Make the joint between a camera head's cast housing and its flat base plate watertight to IP67. From the middle of the joint, the base is 177 × 112 mm with 5 mm corners. The housing's rim is flush with it, except at the back, where it ends 1.5 mm short. Its land is 5 mm wide at the front, 3.5 mm at the back and 6.5 mm at the sides, and inside each corner it is filled by an 11 mm chamfer. Four M4 screws on 163 × 98 mm pull the two together onto metal rings, 8 mm across, which hold the faces 1 mm apart. Outside it is −20 to +60 °C, and the air in the head gets some 15 °C hotter. The joint is opened for repairs. 150 a year.

The screws are up to 163 mm apart, so the seal must close on little force; a hard rubber sheet would bow the base between them. Closed-cell silicone sponge is soft, keeps water out by itself and stays springy over this range of temperature.

- The sheet is 1.5 mm thick. In the 1 mm gap it is squeezed by a third, and the metal rings keep that squeeze the same however hard the screws are turned.
- It covers the rim's whole land in one piece, out to the base's edge, so there is no butt joint to leak.
- The screw holes are 8 mm, to let the rings through. About 2 mm of sponge is left inside each hole and 3 mm outside, of which 1.5 mm is squeezed at the back, so the seal runs on both sides of the screw.
- It is laser-cut, which needs no die.

CAD program (CadQuery, mm):

```python
"""Head gasket. Its front is at -x, and the middle of the joint is at x = 22.5, y = 0; it lies on the base at z = 0."""

import cadquery as cq

STOP_D = 8
HEAD_FRONT = -66
HEAD_BACK = 111
HEAD_HALF = 56
HEAD_R = 5
HEAD_WALL, HEAD_SIDE_WALL, HEAD_CORNER, HEAD_BOLT_IN = 5, 6.5, 11, 7
SEAL_T = 1.5

HEAD_L, HEAD_MID = HEAD_BACK - HEAD_FRONT, (HEAD_BACK + HEAD_FRONT) / 2


def make_head_gasket():
    head_room = (
        cq.Workplane("XY", origin=(HEAD_MID, 0, 0))
        .rect(HEAD_L - 2 * HEAD_WALL, 2 * (HEAD_HALF - HEAD_SIDE_WALL))
        .extrude(SEAL_T)
        .edges("|Z").chamfer(HEAD_CORNER)
        .edges("|Z").fillet(6)
    )
    return (
        cq.Workplane("XY", origin=(HEAD_MID, 0, 0))
        .rect(HEAD_L, 2 * HEAD_HALF)
        .extrude(SEAL_T)
        .edges("|Z").fillet(HEAD_R)
        .faces(">Z").workplane(origin=(HEAD_MID, 0, SEAL_T))
        .rect(HEAD_L - 2 * HEAD_BOLT_IN, 2 * HEAD_HALF - 2 * HEAD_BOLT_IN, forConstruction=True)
        .vertices()
        .hole(STOP_D)
        .cut(head_room)
    )


result = make_head_gasket()
```
